Inside a finger drive this gear rolls round a fixed internal ring, carried on an eccentric with a throw of 0.27 mm, and gives 39:1. The ring has 40 teeth of module 0.3, pressure angle 20 degrees, profile shift +0.3, and is 11.5 mm across its tooth tips.

Take the gear's front face as zero. The ring spans -0.13 to 1.73 mm. The eccentric's bearing, 7 mm outside, sits at 0.1 to 2.1, its outer ring turning with the gear. A 5.4 mm neck follows it, and a counterweight turns from 2.4 mm on. In front, between the gear and a shaft's flange 1.2 mm off, floats a coupling disc, 10 mm across and 1 mm thick, with two opposite notches 1.5 mm wide at its rim; the gear drives it with up to 0.17 N m. Grease, up to 9,800 orbits a minute, 200 gears a year.

For 39:1 against 40 fixed teeth the gear needs 39. With a difference of one, full-depth teeth would foul on the far side, so these are stubs, shifted by -0.7 and 11.6 mm outside. At the mesh they reach 5.8 + 0.27 = 6.07 mm from the ring's axis, 0.32 mm past the ring's tips.

The teeth are 1.7 mm wide and stay within the ring. The bearing needs more length than that, so an 8.6 mm hub runs on back to 2.3 mm, 0.1 mm short of the counterweight. The bearing's seat is 6.99 mm for a press. Behind it a lip with a 6.4 mm hole stops the outer ring and clears the neck.

Two lugs in front, 1.42 mm wide, stand at the disc's rim, where the force is least. The gear is 42CrMo4, turned, milled at the lugs, hobbed and hardened, with the seat ground afterwards.

CAD program (CadQuery, mm):

```python
"""Orbit gear."""

from math import acos, cos, degrees, pi, radians, sin, tan
import cadquery as cq

GAP = 0.1  # between what moves and what stands
HARD_PLAY = 0.08  # between hardened faces that aren't ground
SEAT_OVER = 0.005  # the bearing's press in its seat, a side
LEAD_IN, EDGE = 0.3, 0.15
ORBIT_BEARING = dict(bore=4, outside=7, width=2)  # MR74
PRESSURE_ANGLE = 20
GEAR_MODULE = 0.3
RING_TEETH = 40
GEAR_TEETH = RING_TEETH - 1
GEAR_D, GEAR_SHIFT, GEAR_BACKLASH = 11.6, -0.7, 0.06
GEAR_W = 1.7
GEAR_HUB_D, GEAR_HUB_L, GEAR_LIP_D = 8.6, 0.6, 6.4
GEAR_SEAT_D = ORBIT_BEARING["outside"] - 2 * SEAT_OVER
GEAR_SEAT_L = GAP + ORBIT_BEARING["width"]
LUG_W, LUG_INNER_D = 1.5, 7.8
GEAR_LUG_H = 1
DISC_D = 10


def polar(r, angle):
    return (r * cos(radians(angle)), r * sin(radians(angle)))


def flank(module, teeth, r, shift=0, backlash=0):
    """Half the angle that an involute tooth spans at radius r."""
    involute = lambda a: tan(a) - a
    alpha = radians(PRESSURE_ANGLE)
    base_r = module * teeth / 2 * cos(alpha)
    return degrees((pi / 2 + 2 * shift * tan(alpha) - backlash / module) / teeth + involute(alpha) - involute(acos(min(1, base_r / r))))


def toothed(module, teeth, root_r, tip_r, shift=0, backlash=0, start=0, rounding=0.4):
    """The outline of a gear with a tooth at the angle start; the roots are rounded over a part of the module."""
    foot_r = root_r + rounding * module
    mid_r = (foot_r + tip_r) / 2
    foot, mid, tip = [flank(module, teeth, r, shift, backlash) for r in (foot_r, mid_r, tip_r)]
    step = 360 / teeth
    outline = cq.Workplane("XY").moveTo(*polar(foot_r, start - foot))
    for k in range(teeth):
        at = start + k * step
        outline = (
            outline.threePointArc(polar(mid_r, at - mid), polar(tip_r, at - tip))
            .threePointArc(polar(tip_r, at), polar(tip_r, at + tip))
            .threePointArc(polar(mid_r, at + mid), polar(foot_r, at + foot))
            .threePointArc(polar(root_r, at + step / 2), polar(foot_r, at + step - foot))
        )
    return outline.close()


def lug_pair(height):
    """Two lugs for the cross disc, on the x axis, with a lead-in on their flanks."""
    half = (LUG_W - HARD_PLAY) / 2
    flanks = (
        cq.Workplane("YZ")
        .polyline([(-half, 0), (half, 0), (half, height - EDGE), (half - EDGE, height), (EDGE - half, height), (-half, height - EDGE)])
        .close()
        .extrude(DISC_D, both=True)
    )
    return cq.Workplane("XY").circle(DISC_D / 2).circle(LUG_INNER_D / 2).extrude(height).intersect(flanks)


seat, floor, back = GEAR_SEAT_D / 2, GEAR_SEAT_L, GEAR_W + GEAR_HUB_L
lugs = lug_pair(GEAR_LUG_H).rotate((0, 0, 0), (1, 0, 0), 180)
hub = cq.Workplane("XY").circle(GEAR_HUB_D / 2).extrude(back)
bore = (
    cq.Workplane("XZ")
    .polyline([(0, 0), (seat + LEAD_IN, 0), (seat, LEAD_IN), (seat, floor), (GEAR_LIP_D / 2, floor), (GEAR_LIP_D / 2, back), (0, back)])
    .close()
    .revolve(360, (0, 0, 0), (0, 1, 0))
)
gear = (
    toothed(GEAR_MODULE, GEAR_TEETH, GEAR_MODULE * (GEAR_TEETH / 2 + GEAR_SHIFT - 1.25), GEAR_D / 2, GEAR_SHIFT, GEAR_BACKLASH)
    .extrude(GEAR_W)
    .union(hub)
    .union(lugs)
    .cut(bore)
)

result = gear
```
